- First half of the channel in which a cable chain lies, behind a gantry's bridge beam.
- Datum: the bridge's middle and the chain's underside.
- Beam: vertical back wall, with M6 threads at 125, 485, 845 and 1205 mm left of the middle, 50 mm above the datum.
- The next tray begins 60 mm left of the middle.
- Chain: 95 mm wide, 60 high, its centre 56 mm behind the beam. Its fixed end has two M6 threads, 44 apart, 800 mm left.
- A cable coupling, 99 mm wide, has the same pair of threads 1080 mm left.
- Chain and cables weigh about 3 kg a metre and lie in two layers at most. They must lift out for service.
- 60 a year.

At this number a folded channel needs no tooling, only a laser and a press brake. I use 2 mm DC01, which folds cleanly. Two layers weigh about 60 N a metre, 56 mm out from the wall: 3.4 N m on each metre of fold, or 5 MPa.

The channel is 112 mm wide outside and 108 inside. That gives the chain 6.5 mm each side and the coupling 4.5.

The wall against the beam is 62 mm high, enough to reach the screws. The outer lip is only 38 mm, so the chain is lifted by that much and drawn out sideways.

The tray runs from 1270 to 60 mm left of the middle, 1210 mm long, and butts against the next one. Holes of 6.6 mm in the floor let screws come up from below into the chain's end and the coupling. The lip's and wall's end corners are rounded to 6 mm.

The part in FreeCAD (millimetres):

```python
"""Y tray head.

x runs from the bridge's middle, minus to the left as seen from the bridge's front; y runs back from the beam's wall.
z = 0 is the tray's underside, one sheet (2 mm) below the chain's underside.
"""

import math
import FreeCAD as App
import Part
from FreeCAD import Vector

CLEAR = {4: 4.5, 5: 5.5, 6: 6.6, 8: 9, 10: 11, 12: 13.5, 16: 18}


def row(pitch, count, about=0):
    return [about + pitch * (k - (count - 1) / 2) for k in range(count)]


CHAIN_SCREW_AT = 20
CHAIN_SCREWS = row(44, 2)
SHEET_T, TRAY_W, TRAY_WALL, TRAY_LIP, TRAY_SCREW_AT = 2, 112, 62, 38, 52
TRAY_L = 1330
SHEET_R = 6

Y_TRAY_FROM, Y_TRAY_TO, Y_HEAD_SCREWS = -1270, 1270, row(360, 4, -665)
Y_CHAIN_FIXED = -820
COUPLING = (60, 93, 43)
COUPLING_X = -1110
COUPLING_SCREWS = [(COUPLING[0] / 2, s) for s in CHAIN_SCREWS]

Y_HEAD_END = Y_TRAY_TO - TRAY_L
Y_HEAD_FLOOR = ([(Y_CHAIN_FIXED + CHAIN_SCREW_AT, TRAY_W / 2 + s) for s in CHAIN_SCREWS]
                + [(COUPLING_X + x, TRAY_W / 2 + y) for x, y in COUPLING_SCREWS])


def line(a, b):
    """A straight edge of the section, between two (y, z) points."""
    return Part.LineSegment(Vector(Y_TRAY_FROM, *a), Vector(Y_TRAY_FROM, *b)).toShape()


def bend(y, z, radius, start):
    """A quarter round of the section about (y, z), from the start angle."""
    angles = [math.radians(start + a) for a in (0, 45, 90)]
    return Part.Arc(*[Vector(Y_TRAY_FROM, y + radius * math.cos(a), z + radius * math.sin(a)) for a in angles]).toShape()


# The section of the sheet, with square bends of inner radius SHEET_T
t = SHEET_T
r = 2 * SHEET_T
section = Part.Wire([
    line((0, TRAY_WALL), (0, r)),
    bend(r, r, r, 180),
    line((r, 0), (TRAY_W - r, 0)),
    bend(TRAY_W - r, r, r, 270),
    line((TRAY_W, r), (TRAY_W, TRAY_LIP)),
    line((TRAY_W, TRAY_LIP), (TRAY_W - t, TRAY_LIP)),
    line((TRAY_W - t, TRAY_LIP), (TRAY_W - t, r)),
    bend(TRAY_W - r, r, t, 270),
    line((TRAY_W - r, t), (r, t)),
    bend(r, r, t, 180),
    line((t, r), (t, TRAY_WALL)),
    line((t, TRAY_WALL), (0, TRAY_WALL)),
])
tray = Part.Face(section).extrude(Vector(Y_HEAD_END - Y_TRAY_FROM, 0, 0))

# Upper corners of the wall and the lip
corners = [e for e in tray.Edges if abs(e.Length - SHEET_T) < 1e-6 and e.CenterOfMass.z > TRAY_LIP - 1]
tray = tray.makeFillet(SHEET_R, corners)

holes = [Part.makeCylinder(CLEAR[6] / 2, 2 * SHEET_T, Vector(x, 0, TRAY_SCREW_AT), Vector(0, 1, 0)) for x in Y_HEAD_SCREWS]
holes += [Part.makeCylinder(CLEAR[6] / 2, 2 * SHEET_T, Vector(x, y, 0)) for x, y in Y_HEAD_FLOOR]

result = tray.cut(holes)
Part.show(result)
```
